- One of two uprights that hold a camera crossbar above a rover's lid.
- Datum: the lid's top face at the foot. An M5 × 20 screw comes up from below through 9 mm of metal.
- The crossbar is 20 mm square. It butts against the upright's inner side, and its top is 298 mm above the datum.
- A corner bracket under the crossbar fixes to the upright with an M5 screw, 260 mm above the datum. Users must be able to shift the crossbar and add brackets later without drilling.
- Two cable straps go round one of the uprights.
- Load: cameras under 1 kg in all; someone pulling the crossbar with 50 N, shared by both uprights.
- Outdoors. 600 a year.

Users want to move things without drilling, and a slotted profile offers that over its whole length. I take the standard 20 × 20 mm section with 5 mm slots in 6063. It matches the crossbar's width, and slot nuts accept the bracket's M5 screw at any height.

The piece is sawn to 298 mm, so its top is flush with the crossbar.

The profile's core hole is tapped M5 at the foot, 16 mm deep. The screw reaches 20 − 9 = 11 mm into it, more than two diameters, which suits aluminium. No foot plate is needed.

A 50 N pull puts 25 N on each post: 25 × 298 = 7,450 N mm at the foot. The screw resists it on a 10 mm lever, with 745 N, so its preload keeps the foot seated. A single screw does let the post twist until the crossbar ties both together.

The model, in CadQuery:

```python
"""Post."""

import cadquery as cq

PROFILE, SLOT_W, SLOT_LIP, SLOT_DEPTH, SLOT_INSIDE, CORE_HOLE = 20, 5.3, 1.8, 6.3, 11.4, 4.2  # 20 x 20, slot 5
POST_L = 298
POST_THREAD = 16


def profile_outline():
    """The corners of the slotted section, anticlockwise."""
    h, lip, floor = PROFILE / 2, PROFILE / 2 - SLOT_LIP, PROFILE / 2 - SLOT_DEPTH
    half = [(floor, 2.5), (floor + SLOT_INSIDE / 2 - 2.5, SLOT_INSIDE / 2), (lip, SLOT_INSIDE / 2), (lip, SLOT_W / 2),
            (h - 0.4, SLOT_W / 2), (h, SLOT_W / 2 + 0.4), (h, h - 1)]
    side = [(x, -y) for x, y in half[::-1]] + half
    return [(c * x - s * y, s * x + c * y) for c, s in ((1, 0), (0, 1), (-1, 0), (0, -1)) for x, y in side]


length = POST_L
thread = POST_THREAD

bar = (
    cq.Workplane("XY")
    .polyline(profile_outline()).close()
    .moveTo(0, 0).circle(CORE_HOLE / 2)
    .extrude(length)
)
bar = bar.cut(cq.Workplane("XY").circle(5 / 2).extrude(thread))  # foot fixing

result = bar
```
